The drive wheels of an indoor robot have an aluminium rim, 112 mm in diameter and 32 mm wide, smooth and cylindrical. Design what runs on the floor.

The finished wheel must measure 125 mm, because speed and distance are worked out from it. It carries 570 N and passes on 15 N m, at times 30 N m, both ways. It crosses sills with sharp edges and turns on the spot on smooth library floors, where it must grip and run quietly.

The tread must not creep on the rim in years of starting and braking. 800 wheels a year.

Grip, wear and quiet running point to polyurethane. A separate tyre could creep on a smooth rim, so I mould TPU straight onto the primed metal. The bond can take the drive: 30 N m at a 62.5 mm radius is 480 N, and it enters only where the tread meets the floor. If the tread flattens there by about 0.5 mm, the patch is 24 mm wide between the shoulders, and 16 mm long in the middle but only 10 mm at the shoulders, where the crown has fallen by 0.3 mm. That is some 310 mm², or 1.5 MPa, where polyurethane moulded onto well-primed metal holds 5 MPa or more.

The tread is 6.5 mm thick in the middle, which gives the 125 mm. Toward each side the radius falls by 0.4 mm. This light crown keeps the contact near the middle of the wheel, so the track hardly changes on uneven floors. It is also the draft for a mould that parts at mid-width.

The shoulders have a 4 mm radius, so that turning on the spot and sill edges don't tear at a sharp corner.

CAD program (build123d, mm):

```python
"""Tread."""

import math
from build123d import *

WHEEL_D = 125
WHEEL_W = 32
AXLE_Z = WHEEL_D / 2
RIM_D = 112
TREAD_R = 4
CROWN = 0.4


def outline(corners):
    """A face through corners (x, y) or (x, y, fillet radius)."""
    spots, ends, edges = [Vector(c[:2]) for c in corners], [], []
    for k, (p, corner) in enumerate(zip(spots, corners)):
        r = corner[2] if len(corner) > 2 else 0
        a, b = (spots[k - 1] - p).normalized(), (spots[(k + 1) % len(spots)] - p).normalized()
        half = math.radians(a.get_angle(b)) / 2
        ends.append((p + a * (r / math.tan(half)), p + b * (r / math.tan(half))))
        if r:
            edges.append(Edge.make_three_point_arc(ends[k][0], p + (a + b).normalized() * (r / math.sin(half) - r), ends[k][1]))
    edges += [Edge.make_line(ends[k - 1][1], ends[k][0]) for k in range(len(ends))]
    face = Face(Wire(edges))
    return face if face.normal_at().Z > 0 else -face


def turned(profile):
    """The half section (radius, z) of a round piece."""
    return Plane.XZ * outline(profile)


with BuildPart() as tread:
    revolve(turned([(RIM_D / 2, 0), (AXLE_Z - CROWN, 0, TREAD_R), (AXLE_Z, WHEEL_W / 2), (AXLE_Z - CROWN, WHEEL_W, TREAD_R), (RIM_D / 2, WHEEL_W)]))

result = tread.part
```
